The steel lever that tightens a skate's ankle strap needs a comfortable end for the fingers, which pull with up to about 50 N near its tip, in wet and cold down to -10 °C. Measured from the lever's pivot, its flat bridge, 19.2 mm wide and 1.5 mm thick with its outer face 10 mm up, ends at 37 mm and has a 7 mm hole at 31 mm; jaws on the boot snap over the lever's side edges, so everything further than 10 mm from its middle stays bare. The fingers need at least 15 mm beyond the steel, and 50,000 are wanted a year.

Fingers want a thick, round end, and the steel stops at 37 mm, so the rest has to be plastic strong enough to stand alone. I mould nylon 6 straight round the bridge. It flows through the 7 mm hole and is keyed there, so it can't pull off, and no screw is needed.

The grip starts 25 mm from the pivot and ends at 58 mm, 21 mm beyond the steel. It is 18.5 mm wide, which leaves the lever's edges free for the jaws. Its tip is rounded and curves down toward the boot, where it won't catch on things. Rounding the outline alone would leave the edges between the faces sharp, and at 50 N they would dig into the fingers, so the upper and lower edges have a 1 mm radius all the way round.

Where the steel ends, the grip is about 3.8 mm thick. 50 N at 18 mm from there gives 900 Nmm on a section of 43 mm³, with the rounding taken off, or 21 MPa, which damp nylon bears. Toward the tip, where the bending fades, it thins to about 2.4 mm.

The model, in CadQuery:

```python
"""Lever grip."""

import cadquery as cq

SHEET, BEND_R = 1.5, 1.5
BEND = SHEET + BEND_R
BUCKLE_W = 25.2
LEVER_BACK = 10
BRIDGE, GRIP_START, GRIP_W, GRIP_KEY = (16.5, 37), 25, 18.5, (31, 7)  # the bridge runs on inside the grip, which is keyed through a hole in it

# Bridge of the lever
start, end = BRIDGE
plate = (
    cq.Workplane("XZ", origin=(0, LEVER_BACK, 0))
    .moveTo((start + end) / 2, 0)
    .rect(end - start, BUCKLE_W - 2 * BEND)
    .moveTo(GRIP_KEY[0], 0)
    .circle(GRIP_KEY[1] / 2)
    .extrude(SHEET)
)

GRIP_OUTSIDE = [(GRIP_START - 0.5, 11), (42, 10.4), (58.5, 4.8)]
GRIP_INSIDE = [(GRIP_START - 0.5, 7.1), (42, 6.7), (58.5, 2.2)]
EDGE_R = 1  # spares the fingers

outline = (
    cq.Workplane("XY", origin=(GRIP_START, 0, 0))
    .box(58 - GRIP_START, 15, GRIP_W, centered=(False, False, True))
    .edges("|Y and <X")
    .fillet(2 * EDGE_R)  # room for the edges' radius to run round
    .edges("|Y and >X")
    .fillet(7)
)

grip = (
    cq.Workplane("XY", origin=(0, 0, -BUCKLE_W))
    .spline(GRIP_OUTSIDE)
    .lineTo(*GRIP_INSIDE[-1])
    .spline(GRIP_INSIDE[-2::-1], includeCurrent=True)
    .close()
    .extrude(2 * BUCKLE_W)
    .intersect(outline)
    .edges("not |Y")
    .fillet(EDGE_R)
    .cut(plate)
)

result = grip
```
